This part sits on the front of a beam that holds the thrust bearings of a lift's ball screw. It must keep the bearings in, carry the lift's motor and back the belt guard. Datum: the screw's axis on the beam's front face; x across, z up.

- Bearings: 32 mm outside, flush with the face. A turning spacer, 18 mm across, passes forward.
- Beam: M6 threads at x = ±26, z = −26 and +12.
- Motor: behind the face, axis at z = −81.3. Pilot 50 mm across and 3 mm high; four M5 screws on a 70 mm circle, at 45°. Mass 1.7 kg.
- The toothed belt runs in front and must be tensioned by moving the motor. It pulls up to 125 N.
- Guard screws: M4 at (±52, 48) and (±53, −81.3).
- The base plate, top face at z = −36, leaves a slot 116 mm wide, open to the front.

1,500 a year.

All the interfaces lie in one plane, so one flat plate serves all three jobs. It is 5 mm 6061, laser-cut, with only the guard's M4 threads tapped afterwards. Five millimetres takes the motor's 3 mm pilot with room to spare.

The opening round the screw is 26 mm: 3 mm of plate covers the bearing's outer ring all round, and the 18 mm spacer turns with 4 mm to spare. Four M6 screws clamp the plate to the beam.

The motor's pilot hole and its four screw holes are upright slots with 3 mm of travel. The pilot still guides the motor sideways while it slides down to tension the belt.

The outline wraps both pulleys, with radii of 63 and 44 mm, and has four ears for the guard. At the base plate's top it is about 112 mm wide, so it passes the 116 mm slot.

The model, in CadQuery:

```python
"""Motor plate. Shuts the thrust bearings in, backs the belt guard and carries the lift motor in slots that tension the belt.

Drawn lying flat: y is the brief's z (up), and z runs forward from the beam's face at z = 0.
"""

from math import asin, atan2, cos, degrees, hypot, sin
import cadquery as cq

CLEAR = {3: 3.4, 4: 4.5, 5: 5.5, 6: 6.6, 8: 8.5}
SERVO_PILOT = 50
SERVO_BOLT_R = 35
THRUST_SHOULDER = 26
MOTOR_PLATE_T = 5
MOTOR_PLATE_SCREWS = [(x, z) for x in (-26, 26) for z in (-26, 12)]
BELT_CENTRES = 81.3
GUARD_RADII = (63, 44)
GUARD_EAR = 12
GUARD_SCREWS = [(side * x, z) for x, z in ((52, 48), (53, -BELT_CENTRES)) for side in (-1, 1)]


def belt_outline(large_r, small_r):
    """The outline round two circles: one on the ball screw, one on the lift motor below it."""
    lean = asin((large_r - small_r) / BELT_CENTRES)
    large_x, large_y = large_r * cos(lean), -large_r * sin(lean)
    small_x, small_y = small_r * cos(lean), -BELT_CENTRES - small_r * sin(lean)
    return (
        cq.Workplane("XY")
        .moveTo(large_x, large_y)
        .threePointArc((0, large_r), (-large_x, large_y))
        .lineTo(-small_x, small_y)
        .threePointArc((0, -BELT_CENTRES - small_r), (small_x, small_y))
        .close()
    )


def guard_foot(thickness):
    """The outline that motor plate and belt guard share, with four ears."""
    foot = belt_outline(*GUARD_RADII).extrude(thickness)
    for x, z in GUARD_SCREWS:
        root = min(z, 0)
        ear = (
            cq.Workplane("XY")
            .center(x / 2, (root + z) / 2)
            .slot2D(hypot(x, z - root) + GUARD_EAR, GUARD_EAR, degrees(atan2(z - root, x)))
            .extrude(thickness)
        )
        foot = foot.union(ear)
    return (
        foot.edges("|Z")
        .filter(lambda e: 0.6 * GUARD_EAR < min(hypot(e.Center().x - x, e.Center().y - z) for x, z in GUARD_SCREWS) < GUARD_EAR)
        .fillet(3)
    )


plate = (
    guard_foot(MOTOR_PLATE_T)
    .faces(">Z")
    .workplane(origin=(0, 0, 0))
    .circle(THRUST_SHOULDER / 2)
    .cutThruAll()
    .pushPoints(MOTOR_PLATE_SCREWS)
    .hole(CLEAR[6])
    .pushPoints(GUARD_SCREWS)
    .hole(4)
    .faces(">Z")
    .workplane(origin=(0, -BELT_CENTRES, 0))
    .slot2D(3 + SERVO_PILOT + 0.4, SERVO_PILOT + 0.4, 90)
    .cutThruAll()
    .polarArray(SERVO_BOLT_R, 45, 360, 4, rotate=False)
    .slot2D(3 + CLEAR[5], CLEAR[5], 90)
    .cutThruAll()
)

result = plate
```
